Three of these carry the 150 g drive of a mini centrifuge, so 60,000 are needed a year. Each sits on a 5.7 mm post between a ceiling and an 11 mm washer, 8 mm apart, and holds a 1 mm steel plate midway between them by a 9.4 mm hole. The drive runs at 7000 rpm with a rotating imbalance of up to 2.6 N in all, which should hardly reach the body, so the drive's critical speeds must lie far below running speed. Pressing the rotor on puts up to 17 N on each mount, and the nearest spinning part has 1.4 mm of vertical clearance. The place is indoors at 5 to 40 °C and shielded from spills.

Soft for a small shake but firm after a short travel: a plain grommet cannot do both. I split the jobs within one piece of natural rubber, 40 Shore A, compression moulded.

A ring 12 mm across buttons into the plate with a 1 mm groove. It touches neither post, ceiling nor washer. Six fins, each 1 mm thick, three above and three below, lean inward from the ring to the post and hold it floating. They are moulded 0.3 mm too long at each end, so they stay squeezed and do not rattle.

Between the fins stand six pads, each an arc 7 mm long and 1.6 mm wide, that end 0.5 mm short of ceiling and washer. When the rotor is pressed on they must stop the drive before the 1.4 mm clearance is gone. Stubby pads, 3 mm wide and 1 mm short, are too small to do so in the 0.4 mm that is left: squeezed that far, the three pads on one side, 10 mm² in all, hold about 3 N and the fins some 4 N, against 17 N, so the spinning part touches. Three arcs have 34 mm². After 1.1 mm the fins hold some 3 N and leave them 14 N, or 0.4 MPa, which squeezes the 3 mm of rubber between the plate and the pads' ends by about a fifth, 0.6 mm. By estimate the drive thus stops after 0.5 + 0.6 = 1.1 mm, with 0.3 mm to spare. The drive's weight takes about 0.2 mm of the pads' gap and its shake at full speed only hundredths, so it still runs on the fins alone. The part is the same both ways up, so it cannot be fitted wrongly. The resulting critical speed needs measuring on the finished drive.

The part in CadQuery (millimetres):

```python
"""Isolator. 40 Shore A. A grooved ring floats on six soft fins, so that the drive passes its critical speeds early; its six pads land before anything that spins can touch."""

import cadquery as cq

CUP_T = 1
MOUNT_H = 8
MOUNT_D = 12
MOUNT_NECK = 9.4
POST_D = 5.8
MOUNT_BORE, MOUNT_RING_H, MOUNT_TRAVEL, FIN_T, NIP = 7.4, 3.6, 0.5, 1, 0.3  # rubber is drawn as moulded, and fitting squeezes it by NIP
PAD_W, PAD_ANGLE = 1.6, 86  # arcs 7 long, which stop the drive within its clearance of 1.4


def turned(points, angle=360):
    """An outline (r, z) revolved about z, from the x axis on."""
    return cq.Workplane("XZ").polyline(points).close().revolve(angle, (0, 0, 0), (0, 1, 0))


def across(points, width=240):
    """An outline (y, z) extruded to both sides along x."""
    return cq.Workplane("YZ").polyline(points).close().extrude(width / 2, both=True)


middle, end, outer, tip = MOUNT_H / 2, (MOUNT_H - MOUNT_RING_H) / 2, MOUNT_D / 2, POST_D / 2 - 0.2
lip = middle - CUP_T / 2
fin = across([(tip, -NIP), (tip + 1, -NIP), (MOUNT_NECK / 2, end), (MOUNT_NECK / 2, end + 0.5), (MOUNT_BORE / 2, end + 0.5), (tip, 0.5)], FIN_T)
inner = MOUNT_BORE / 2 + 0.15
pad = turned([(inner - 0.05, end + 0.5), (inner + PAD_W + 0.05, end + 0.5), (inner + PAD_W, MOUNT_TRAVEL), (inner, MOUNT_TRAVEL)], PAD_ANGLE)
pad = pad.rotate((0, 0, 0), (0, 0, 1), -90 - PAD_ANGLE / 2)  # midway between two fins

isolator = turned([(MOUNT_BORE / 2, end), (outer - 0.8, end), (outer, lip - 0.6), (outer, lip), (MOUNT_NECK / 2, lip), (MOUNT_NECK / 2, middle), (MOUNT_BORE / 2, middle)])
for angle in (0, 120, 240):
    isolator = isolator.union(fin.rotate((0, 0, 0), (0, 0, 1), angle))
    isolator = isolator.union(pad.rotate((0, 0, 0), (0, 0, 1), angle))

result = isolator.mirror("XY", (0, 0, middle), union=True)
```
